- One of the last bladed discs of a turbomolecular pump, where holding compression matters more than taking gas in.
- It spins at 48,000 rpm, clockwise seen from the inlet above, and drives gas downward.
- Datum: lower hub face, z 0. The discs stack on each other every 8 mm on an aluminium hub of 40.07 mm, and must stay tight on it at speed and up to 120 °C.
- Fixed vanes below reach up to z 2.8 between r 38 and 50; those above come down to z 7.8. Their inner edge is at r 24.7.
- The surrounding ring has a bore of 103.4 mm.
- The rotor can shift 0.25 mm axially and 0.3 mm radially when it lands.
- Needed: 1,200 a year.

Strength for its weight leads to 7075, bought in temper T7351 to withstand the lasting shrink tension. The disc is turned, then its blades are milled on five axes.

Compression asks for flat blades with little open view between them. At 20° and 3 mm high, each one spans 8.5 mm round the disc: more than the 7.5 mm pitch at the root, though less than the 10 mm at the tip. The 32 blades, 0.8 mm thick, leave 1.75 mm between them at the root, so a 1.5 mm ball cutter passes; 36 would leave under 1.5 mm.

Blades run from r 38 to 51, facing the vanes, and their own pull puts about 41 MPa on the root. They sit between z 3.7 and 6.7, which keeps 0.9 mm below and 1.1 mm above. The tip gap is 0.7 mm.

The hub is 8 mm high and sets the stacking. Its 40 mm bore is 0.07 mm tight. At 120 °C it opens by 0.09 mm and drops on; chilling the hub gives more room.

The part in CadQuery (millimetres):

```python
"""Outlet rotor disc."""

from math import radians, sin
import cadquery as cq

EDGE = 0.5
TIP_R = 51
HUB_R = 24
CUP_R = 20
# pitch, blade root, blade height, angle, thickness, count
pitch, root, height, angle, thick, count = 8, 38, 3, 20, 0.8, 32

top = pitch - 1.3
low, high = top - height, top

body = (
    cq.Workplane("XZ")
    .polyline([
        (CUP_R + EDGE, 0), (HUB_R, 0), (HUB_R, low), (root, low),
        (root, high), (HUB_R, high), (HUB_R, pitch),
        (CUP_R + EDGE, pitch), (CUP_R, pitch - EDGE), (CUP_R, EDGE),
    ])
    .close()
    .revolve(360, (0, 0, 0), (0, 1, 0))
)

# It turns clockwise seen from the inlet; the upper edge of each blade leads.
blade = (
    cq.Workplane("XY")
    .box(TIP_R - root + 2, height / sin(radians(angle)), thick)
    .rotate((0, 0, 0), (1, 0, 0), -angle)
    .translate(((root + TIP_R) / 2, 0, (low + high) / 2))
    .intersect(cq.Workplane("XY", origin=(0, 0, low)).circle(TIP_R).extrude(height))
)
blades = (
    cq.Workplane("XY")
    .polarArray(0, 0, 360, count)
    .eachpoint(lambda loc: blade.solids().val().moved(loc))
)

result = body.union(blades)
```
